- In a short circuit this part must pull a copper contact finger onto its fixed contact. At 10 kA the finger is pushed off with an estimated 60 N, and its spring gives only 8.6 N, so at least 51 N is missing.
- Datum: the finger's pivot and middle planes. "Along" is toward the tip, "across" toward either fixed contact, "outward" away from the pole's middle.
- The finger is 5 mm thick. A window through it is 6.1 mm wide across and runs from 16.45 to 31.05 along.
- The contact pads, as thick as the finger, stand on its edges from 7 to 8.5 across, on both sides.
- With a contact closed, the legs of a fixed steel yoke face the finger at 10 across, from 16.5 to 29.5 along. The outer leg lies 3.3 to 8.75 outward. A shield covers the legs to 9 across.
- The pole's middle plane is 4.75 inward; a second finger mirrors this one there. The chamber's wall is 9.2 outward.
- Normally 100 A at 60 Hz.
- 12,000 a year.

A magnet suits this job because its pull comes from the fault current itself and grows with it. The armature closes the yoke's magnetic path through the finger.

It is a T, 14.5 mm long. The 6 mm stem fills the finger's window with 0.05 mm a side for braze. It ends 0.2 mm short of the pole's middle plane, so the two armatures of a pole nearly meet and carry the flux from one yoke leg to the other. The head is 16 mm wide and reaches 8.25 mm outward, over most of the yoke's leg and about 1 mm from the wall.

Being symmetrical, it serves both sources. Each end of the head stays 0.5 mm behind the pad's face, so the silver touches first, and 1 mm from the shield. Chamfers of 1 mm keep the head off the pads' flanks.

It is stacked from stamped 0.65 mm electrical steel, which limits eddy currents at 60 Hz, then nickel plated. The laminations lie in the plane of the flux.

The part in build123d (millimetres):

```python
"""Finger armature. A laminated T, brazed through its finger. Each end of its head faces a leg of a yoke, and stays behind the finger's pad"""

from build123d import *

FINGER_T = 5
FINGER_OFFSET = 4.75
ARMATURE_T, ARMATURE_X, ARMATURE_HEAD, ARMATURE_EDGE, ARMATURE_ALONG = 6, (0.2, 13), 16, 1, (16.5, 31)


def outline(*corners):
    """A polygon through (x, y), or (x, y, radius) where the corner is rounded."""
    if sum(a[0] * b[1] - a[1] * b[0] for a, b in zip(corners, corners[1:] + corners[:1])) < 0:
        corners = corners[::-1]
    with BuildSketch() as sketch:
        Polygon(*[corner[:2] for corner in corners], align=None)
        for x, y, radius in (corner for corner in corners if len(corner) == 3):
            fillet(sketch.vertices().sort_by_distance((x, y, 0))[0], radius)
    return sketch.sketch


def pad(sketch, start, end, along="z", draft=0, mode=Mode.ADD):
    """Extrudes a sketch from start to end, narrowing by the draft. Along x the sketch is (y, z), along y it is (x, z)."""
    plane, way = {"x": (Plane.YZ, 1), "y": (Plane.XZ, -1), "z": (Plane.XY, 1)}[along]
    with BuildPart() as feature:
        extrude(sketch, amount=abs(end - start), dir=(0, 0, 1), taper=draft)
        if way * (end - start) < 0:
            mirror(about=Plane.XY, mode=Mode.REPLACE)
    add(plane.offset(way * start).location * feature.part, mode=mode)


(foot, end), side, stem, head, edge = (x - FINGER_OFFSET for x in ARMATURE_X), FINGER_T / 2, ARMATURE_T / 2, ARMATURE_HEAD / 2, ARMATURE_EDGE
half = (foot, stem), (side, stem), (side, head - edge), (side + edge, head), (end, head, 0.3)
with BuildPart() as armature:
    pad(outline(*half, *[(x, -y, *r) for x, y, *r in half[::-1]]), *ARMATURE_ALONG)

result = armature.part
```
